The sheet floor of a printer's chamber, 2 mm thick, needs bearers every 250 mm that carry a fitter's foot, taken as 1 kN anywhere. Each bearer fits between two mild-steel beams whose faces stand 768.5 mm in front of and behind the machine's middle, and lies on two flat plates that reach from 369 to 601 mm either side of that middle; the plates' tops are 150 mm and the floor's underside 170 mm above the ground. It is dry and warm there, and 540 bearers are needed a year.

Only 20 mm of height is free, and the longest open span is 738 mm, between the plates. I lay a 40 x 20 x 1.5 mm hollow section flat. As a simple beam, its rounded corners allowed for, it sees 1000 x 738 / 4 / 1097 mm³ = 168 MPa, and less in fact, since it runs on over both plates. By the same sum a 20 mm square tube of the same wall would reach 317 MPa, past the 235 at which S235 yields.

S235 tube welds to the beams and plates. Both ends are sawn square at 1537 mm, and there are no holes, so a piece is one cut from stock. The 40 mm face also gives the thin floor a broad seat.

The model, in FreeCAD:

```python
"""Floor joist."""

import FreeCAD as App
import Part
from FreeCAD import Vector

T = 1.5
BODY = 850
TUBE = 80
POST_X = BODY - T - TUBE / 2
SPAN = POST_X - TUBE / 2
Z_FLOOR = 170
FLOOR_JOIST = (40, 20)
Z_JOISTS = Z_FLOOR - FLOOR_JOIST[1]
UP = Vector(0, 0, 1)
REAR = Vector(1, 0, 0)
LEFT = Vector(0, 1, 0)


def rounded(w, h, r, length):
    bar = Part.makeBox(w, h, length, Vector(-w / 2, -h / 2, 0))
    corners = [e for e in bar.Edges if abs(e.Vertexes[0].Z - e.Vertexes[1].Z) > length / 2]
    return bar.makeFillet(r, corners)


def tube(w, h, wall, length, place):
    """Hollow section along the place's z, w along its x."""
    outer = rounded(w, h, 2 * wall, length)
    inner = rounded(w - 2 * wall, h - 2 * wall, wall, length)
    return outer.cut(inner).transformed(place.toMatrix())


place = App.Placement(
    Vector(-SPAN, 0, Z_JOISTS + FLOOR_JOIST[1] / 2),
    App.Rotation(LEFT, UP, REAR, "ZXY"),
)
result = tube(*FLOOR_JOIST, T, 2 * SPAN, place)
Part.show(result)
```
